Exoskeleton thigh cuff, upper end: the rigid plastic shell needs padding where a 38 mm wide strap pulls it against the leg. Inside, the shell is round with a 77 mm radius. Measured from the back of the thigh round by the inner side, at the strap's height it covers 71° to 331°; 26 mm higher it covers only 77° to 320°. The padding must stay inside those edges.

The drive pushes the shell against the front of the thigh with up to 140 N, through trousers. The thigh needs a clear circle of about 145 mm inside the padding. Expect sweat and hours of wear; the pad should be easy to replace. Two per machine, one for each leg, so 100 a year.

A plain strip of foam, cut flat and laid round the inside, is the cheapest thing to make and to replace, and it needs no left and right version: turned over, it fits the other leg.

It is 4 mm thick, which leaves a 73 mm radius, 146 mm across, for the thigh.

At 52 mm wide it reaches 7 mm beyond the strap on each side, where the shell's pressure fades out. The 140 N then spreads over about 52 × 146 mm, or 0.02 MPa.

It runs from 86° to 298°, about 285 mm along the shell. That covers the inner side, the front and most of the outside, and stays at least 9° inside the shell's edges, so no foam hangs out to peel.

The part in build123d (millimetres):

```python
"""Upper thigh liner."""

import math
from collections import namedtuple
from build123d import *

THIGH_SHELL_BOLTS, SHIN_SHELL_BOLTS = (184, 226), (120, 142)  # from the hip, from the knee


def polar(radius, angles, centre=0):
    return [(centre + radius * math.cos(math.radians(a)), radius * math.sin(math.radians(a))) for a in angles]


SHELL_WALL = 3
LINER_T = 4
Shell = namedtuple("Shell", "y pad radii straps edges vents bolts saddle keeper rivets")
THIGH_SHELL = Shell(y=100.5, pad=83, radii=(80, 69), straps=(146, 264), bolts=THIGH_SHELL_BOLTS, saddle=(170, 240), keeper=82, rivets=(None, 180), vents=(range(184, 227, 21), 19),
                    edges=[(113, 92, 304), (120, 77, 320), (136, 71, 328), (166, 72, 337), (195, 58, 340), (225, 58, 332), (249, 72, 316), (274, 76, 306), (290, 82, 300), (298, 96, 290)])
SHIN_SHELL = Shell(y=117, pad=73, radii=(62, 55), straps=(64, 198), bolts=SHIN_SHELL_BOLTS, saddle=(88, 149), keeper=0, rivets=(230, 180), vents=(range(100, 170, 21), 22),
                   edges=[(42, 104, 284), (50, 88, 292), (68, 76, 300), (86, 72, 316), (104, 96, 328), (134, 118, 330), (160, 108, 326), (180, 80, 316), (208, 74, 306), (224, 80, 298), (231, 96, 288)])
LINER_W = 52
Strip = namedtuple("Strip", "start heading t runs")


def strip_section(strip):
    here, way = Vector(strip.start), Vector(1, 0).rotate(Axis.Z, strip.heading)
    with BuildSketch() as section:
        with BuildLine():
            Line(here, here + way.rotate(Axis.Z, 90) * strip.t)
            for straight, angle, radius in strip.runs:
                left = way.rotate(Axis.Z, 90)
                if straight:
                    for face in (here, here + left * strip.t):
                        Line(face, face + way * straight)
                    here += way * straight
                if angle:
                    centre = here + left * (radius + strip.t if angle > 0 else -radius)
                    for face in (here, here + left * strip.t):
                        ThreePointArc(*[centre + (face - centre).rotate(Axis.Z, angle * f) for f in (0, 0.5, 1)])
                    here, way = centre + (here - centre).rotate(Axis.Z, angle), way.rotate(Axis.Z, angle)
            Line(here, here + way.rotate(Axis.Z, 90) * strip.t)
        make_face()
    return section.sketch


def arc_strip(outside, t, start, arc):
    return Strip(polar(outside, [start])[0], start + 90, t, [(0, arc, outside - t)])


UPPER_THIGH_LINER, LOWER_THIGH_LINER, UPPER_SHIN_LINER, LOWER_SHIN_LINER = [arc_strip(r - SHELL_WALL, LINER_T, 86, 212) for r in THIGH_SHELL.radii + SHIN_SHELL.radii]
strip = UPPER_THIGH_LINER
width = LINER_W
z = 0

with BuildPart() as part:
    extrude(Pos(0, 0, z) * strip_section(strip), amount=width / 2, both=True)

result = part.part
```
